In a toy's gearbox this gear takes the drive from a small motor to an upright shaft. Distances along x are from that shaft's axis.

- It turns on a fixed steel pin, 2.0 mm in diameter, lying along x.
- Input: a nylon pinion of 8 teeth, module 0.5, profile shift +0.35, on a parallel axis 9.0 mm away, from x = 8 to 12. Reduction 3.5 to 1.
- Output: a nylon crown gear of 30 teeth on the upright shaft, face from x = 7.4 to 8.8, rim ending at 8.95, tooth tips 2.2 mm and roots 3.2 mm below the pin's axis. Reduction 3 to 1.
- Walls at x = 6.8 and 12.4; floor 7.9 mm below the axis.
- Up to 7.2 N mm when the motor stalls, about 1,340 rpm in normal running, greased.
- 50,000 a year.

The ratios give a 28-tooth wheel and a 10-tooth pinion. I mould both in one piece of acetal, which runs well against nylon and leaves no joint to slip.

The order along the pin is forced. The pinion, 2.6 mm long from x = 7.0, covers the crown's face. The wheel starts at 9.6, so it passes outside the crown's rim with 0.65 mm to spare. It is 2.0 mm wide and 14.6 mm across, and clears the floor by 0.6 mm. A 0.6 mm hub brings the length to 5.2 mm, with 0.2 mm free at each wall.

The wheel's shift of -0.35 balances its mate's and keeps the centres at 9.0 mm. The small pinion gets +0.3 against undercut. The bore is 2.1 mm, closer than usual, because any play here comes out of the crown's mesh. A recess 0.8 mm deep in the wheel leaves a 1.2 mm web, so the teeth cool evenly and stay round.

The part in FreeCAD (millimetres):

```python
"""Compound gear. The pin's axis is z: z = 0 is the pinion's free end, at the brief's x = 7.0, and +z runs along +x."""

from math import acos, cos, pi, radians, sin, tan
import FreeCAD as App
import Part
from FreeCAD import Vector

WALL = 1.2
LEAD_IN = 0.3
MODULE, PRESSURE = 0.5, radians(20)
SPUR = (28, -0.35, 7.3, 6.25)
PINION = (10, 0.3, 3.05, 2.05)
THINNING = 0.04
GEAR_HUB_D = 4.6
COMPOUND_BORE = 2.1  # a close fit, since its play comes out of the crown's mesh
COMPOUND_STEPS = (2.6, 2.0, 0.6)


def level(z):
    return Vector(0, 0, z)


def polar(r, angle):
    return Vector(r * cos(angle), r * sin(angle), 0)


def edge(stroke):
    return Part.Arc(*stroke).toShape() if len(stroke) == 3 else Part.LineSegment(*stroke).toShape()


def half_tooth(gear, r, thinning):
    """Half the angle that an involute tooth takes at radius r."""
    teeth, shift = gear[:2]
    angle = acos(min(MODULE * teeth / 2 * cos(PRESSURE) / r, 1))
    return (pi / 2 + 2 * shift * tan(PRESSURE) - thinning / MODULE) / teeth + tan(PRESSURE) - PRESSURE - tan(angle) + angle


def gear_outline(gear, z=0):
    """A spur gear with a tooth on +x."""
    teeth, _, tip, root = gear
    base = MODULE * teeth / 2 * cos(PRESSURE)
    radii = (base, base + 0.4 * (tip - base), tip)
    foot, strokes = half_tooth(gear, base, THINNING), []
    for at in (2 * pi * k / teeth for k in range(teeth)):
        rising, falling = ([polar(r, at + side * half_tooth(gear, r, THINNING)) for r in radii] for side in (-1, 1))
        strokes += [[polar(root, at - foot), rising[0]], rising, [rising[-1], polar(tip, at), falling[-1]], falling[::-1], [falling[0], polar(root, at + foot)],
                    [polar(root, at + turn) for turn in (foot, pi / teeth, 2 * pi / teeth - foot)]]
    return Part.Face(Part.Wire([edge(stroke) for stroke in strokes])).translated(level(z))


pinion, wheel, hub = COMPOUND_STEPS
total = sum(COMPOUND_STEPS)

spur = gear_outline(SPUR, pinion).extrude(level(wheel))
spur = spur.cut(Part.makeCylinder(SPUR[3] - WALL, wheel - WALL, level(pinion + WALL)))

gear = gear_outline(PINION).extrude(level(pinion))
gear = gear.fuse(spur)
gear = gear.fuse(Part.makeCylinder(GEAR_HUB_D / 2, wheel - WALL + hub, level(pinion + WALL)))
gear = gear.removeSplitter()

gear = gear.cut(Part.makeCylinder(COMPOUND_BORE / 2, total))
gear = gear.cut(Part.makeCone(COMPOUND_BORE / 2, COMPOUND_BORE / 2 + LEAD_IN, LEAD_IN, level(total - LEAD_IN)))

result = gear
Part.show(result)
```
